A hollow shaft drives a robot's wrist through the forearm. It is assembled from two halves; this is the rear one.

Datum: the rear face of its ball bearing, forward positive.
- Bearing 25 × 42 × 9, from 0 to 9.
- Gear hub, 25 mm bore, from −27.8 to −2, with a low key 8 × 5 × 14 from −17 to −3. A thrust washer faces the shaft's end at −28, with 0.1 mm of play.
- A 28 mm lip seal runs at 130 to 137.
- The front half starts at 359, with a 22 mm bore 30.5 deep, and is 29 mm outside.
- A 12 mm shaft runs inside, at another speed, in a needle bearing 16 × 10 with a seal 16 × 3 at the rear mouth.
- Narrowest passage ahead of the bearing: 36 mm.
- Torque 11 N m, 3,700 rpm.
- 300 yearly.

Seats, seal track and joint must run true at 3,700 rpm, so they are ground in one holding on a turned C45 tube. C45 also takes induction hardening where the lip seal runs.

From the rear, the gear's seat is 24.99 mm and the bearing's 25.01, so the bearing slides over the first and presses on the second, up to a 26.5 mm shoulder. A short cone leads to the 28 mm track, and the rest is 29 mm, flush with the front half.

A 22.04 mm spigot, 30 mm long, presses into that half. Its section, 22 over 14 mm, sees 6 MPa of shear at 11 N m.

The 14 mm bore clears the inner shaft by 1 mm. At the mouth it opens to 15.98 for 13 mm and holds the needle bearing and its seal. The keyway is only 3.1 mm deep, because just 1.4 mm of wall is left where it overlaps that seat.

The part in build123d (millimetres):

```python
"""Rear bend tube, turned about z, with +z forward; the brief's datum, the rear face of the ball bearing, is at z = 171."""

import math
from typing import NamedTuple
from build123d import *

WAYS = {"+X": (1, 0, 0), "-X": (-1, 0, 0), "+Y": (0, 1, 0), "-Y": (0, -1, 0), "+Z": (0, 0, 1), "-Z": (0, 0, -1)}
PRESS = 0.04
TIGHT = 0.02
RING_FIT = 0.01  # bearing seats, k5 and M6
MITRE_SHIM = 0.5  # behind each mitre gear; packs of 0.2 to 0.8, in steps of 0.05, set its mounting distance and backlash
LEAD_IN = 0.5


def sign(way):
    return 1 if way[0] == "+" else -1


def back(way):
    return ("-" if way[0] == "+" else "+") + way[1]


def spot(way, level=0, a=0, b=0):
    """The plane that looks along way, at level on that axis and (a, b) on the other two."""
    origin = [a, b]
    origin.insert("XYZ".index(way[1]), level)
    return Plane(origin, x_dir=(0, 1, 0) if way[1] == "X" else (1, 0, 0), z_dir=WAYS[way])


def half_section(profile):
    """The face of a profile of (diameter, height) in the XZ plane."""
    points = [(d / 2, 0, z) for d, z in profile]
    return Face(Wire.make_polygon([p for p, q in zip(points, points[1:] + points[:1]) if p != q]))


def outline(points):
    """The face of a polygon of (x, y), or (x, y, corner radius), that runs anticlockwise."""
    ends, arcs = [], []
    for before, here, after in zip([points[-1], *points], points, [*points[1:], points[0]]):
        p = Vector(here[:2])
        u, v = (Vector(before[:2]) - p).normalized(), (Vector(after[:2]) - p).normalized()
        radius, half = (*here, 0)[2], math.radians(u.get_angle(v)) / 2
        ends.append((p + u * (radius / math.tan(half)), p + v * (radius / math.tan(half))))
        if radius:
            arcs.append(Edge.make_three_point_arc(ends[-1][0], p + (u + v).normalized() * (radius / math.sin(half) - radius), ends[-1][1]))
    face = Face(Wire.combine(arcs + [Edge.make_line(a[1], b[0]) for a, b in zip(ends, ends[1:] + ends[:1]) if (a[1] - b[0]).length > 1e-6])[0])
    return face if face.normal_at().Z > 0 else -face


def oblong(a0, a1, b0, b1, radius=0):
    return outline([(a0, b0, radius), (a1, b0, radius), (a1, b1, radius), (a0, b1, radius)])


def laid_on(face, way, level):
    """A face drawn in (a, b), as the plane that looks along way sees it, and that plane."""
    plane = spot(way, level)
    if sum(plane.y_dir) < 0:
        face = face.rotate(Axis.X, 180)
    return face if face.normal_at().Z > 0 else -face, plane


def prism(face, way, level, depth):
    face, plane = laid_on(face, way, level)
    return plane * Solid.extrude(face, (0, 0, depth))


class Pocket(NamedTuple):
    name: str
    way: str
    mouth: float
    depth: float
    faces: tuple

    def cutters(self):
        return [prism(face, back(self.way), self.mouth, self.depth) for face in self.faces]


class Turned(NamedTuple):
    """A piece turned about z: its outside and its bore as (diameter, z), both with z rising."""
    outside: tuple
    bore: tuple = ()

    def profile(self):
        """The closed half section, with a lead-in on each square outer corner."""
        points = [*self.outside, *(self.bore or ((0, self.outside[0][1]), (0, self.outside[-1][1])))[::-1]]
        broken = []
        for before, here, after in zip([points[-1], *points], points, [*points[1:], points[0]]):
            p = Vector(here[0] / 2, here[1])
            u, v = Vector(before[0] / 2, before[1]) - p, Vector(after[0] / 2, after[1]) - p
            if here[0] and abs(u.dot(v)) < 1e-9 and u.cross(v).Z < 0 and min(u.length, v.length) > 2.2 * LEAD_IN:
                broken += [(2 * q.X, q.Y) for q in (p + u.normalized() * LEAD_IN, p + v.normalized() * LEAD_IN)]
            else:
                broken.append(here)
        return broken


def steps(start, *runs):
    """(diameter, z) points from a first z and a (diameter, last z) for each step."""
    return tuple(p for (d, end), begin in zip(runs, (start, *(z for _, z in runs))) for p in ((d, begin), (d, end)))


class Key(NamedTuple):
    """DIN 6885 A, with the depth of its way in the shaft and in the hub."""
    w: float
    h: float
    length: float
    in_shaft: float
    in_hub: float

    def way(self, way, shaft, middle, along_b=False):
        sizes = (middle - self.length / 2, middle + self.length / 2), (-self.w / 2, self.w / 2)
        a, b = sizes[::-1] if along_b else sizes
        return Pocket("Keyway", way, sign(way) * shaft / 2, self.in_shaft, (oblong(*a, *b, self.w / 2),))


class Gear(NamedTuple):
    """A spur gear with a tooth, and its keyway, on +x."""
    # The bar is quenched and tempered to 300 HB first, and the teeth are finish-hobbed last, on the ground bore, to ISO 1328 grade 6 for 15 m/s.
    module: float
    teeth: int
    face: tuple
    blank: Turned
    key: Key = None
    cuts: tuple = ()

    @property
    def shaft(self):
        return min(d for d, _ in self.blank.bore)


FOREARM = 1025
KEY_4 = Key(4, 4, 12, 2.5, 1.8)
LOW_KEY = Key(8, 5, 14, 3.1, 2)  # DIN 6885-3, for the 25 seats
BEARINGS = {"6000": (10, 26, 8), "6801": (12, 21, 5), "6810": (50, 65, 7), "6901": (12, 24, 6), "6905": (25, 42, 9)}
FOREARM_SEAL = (28, 47, 7)
SMALL_SHAFT = 12
LARGE_SHAFT = 25
SMALL_MITRE = dict(teeth=20, face=8, bore=SMALL_SHAFT, hub=24, boss=15.5, back=32)
LARGE_MITRE = dict(teeth=30, face=10, bore=LARGE_SHAFT, hub=40, boss=30, back=56)
MITRE_KEY = 48
TUBE_REAR_BEARING, TUBE_FRONT_BEARING = 171, -LARGE_MITRE["back"] - MITRE_SHIM - BEARINGS["6905"][2]
TWIST_WHEEL = Gear(2, 36, (124, 140), Turned(steps(124, (76, 140)), steps(124, (SMALL_SHAFT, 140))), KEY_4)
REAR_THRUST_WASHER = (12.2, 32, 2)
END_PLAY, SHIM = 0.1, (12.1, 18, 1)  # DIN 988 shims, 0.1 to 2 in all, are picked to set the twist shaft's end play
TUBE_ENDS = (TWIST_WHEEL.face[1] + SHIM[2] + REAR_THRUST_WASHER[2] + END_PLAY, FOREARM - SMALL_MITRE["back"] - MITRE_SHIM)
TUBE_SHOULDERS = (TUBE_REAR_BEARING + BEARINGS["6905"][2], FOREARM + TUBE_FRONT_BEARING)
TUBE_STOCK, NEEDLE_BEARING, NEEDLE_SEAL = (29, 14), (12, 16, 10), (12, 16, 3)  # the twist shaft runs inside the bend tube, with a seal behind each end's bearing
TUBE_JOINT = 530
TUBE_SPIGOT = (22, 30)
NEEDLE_SEAT = (NEEDLE_BEARING[1] - TIGHT, NEEDLE_BEARING[2] + NEEDLE_SEAL[2])
TUBE_GEAR_SEAT = LARGE_SHAFT - 0.01  # the gears' thinner seats lead the bearings onto theirs
TUBE_REAR = (*steps(TUBE_ENDS[0], (TUBE_GEAR_SEAT, TUBE_REAR_BEARING - 1), (LARGE_SHAFT + RING_FIT, TUBE_SHOULDERS[0])), (26.5, TUBE_SHOULDERS[0]))
SEAL_TRACK = steps(TUBE_SHOULDERS[0] + 3, (FOREARM_SEAL[0], 320))
REAR_BEND_TUBE = Turned((*TUBE_REAR, *SEAL_TRACK, *steps(SEAL_TRACK[1][1], (TUBE_STOCK[0], TUBE_JOINT), (TUBE_SPIGOT[0] + PRESS, TUBE_JOINT + TUBE_SPIGOT[1]))),
                        steps(TUBE_ENDS[0], (NEEDLE_SEAT[0], TUBE_ENDS[0] + NEEDLE_SEAT[1]), (TUBE_STOCK[1], TUBE_JOINT + TUBE_SPIGOT[1])))
TUBE_KEYS = (161, FOREARM - MITRE_KEY)
REAR_TUBE_KEYWAY, TUBE_KEYWAY = (LOW_KEY.way("+X", LARGE_SHAFT, z, True) for z in TUBE_KEYS)


def turn(profile, axis="Z", at=(0, 0), mode=Mode.ADD):
    plane = spot("+" + axis, 0, *at)
    revolve(plane * half_section(profile), Axis(plane.origin, plane.z_dir), mode=mode)


def machine(*cuts):
    for cut in cuts:
        add(cut.cutters(), mode=Mode.SUBTRACT)


blank = REAR_BEND_TUBE
cuts = (REAR_TUBE_KEYWAY,)

with BuildPart() as part:
    turn(blank.profile())
    machine(*cuts)

result = part.part
```
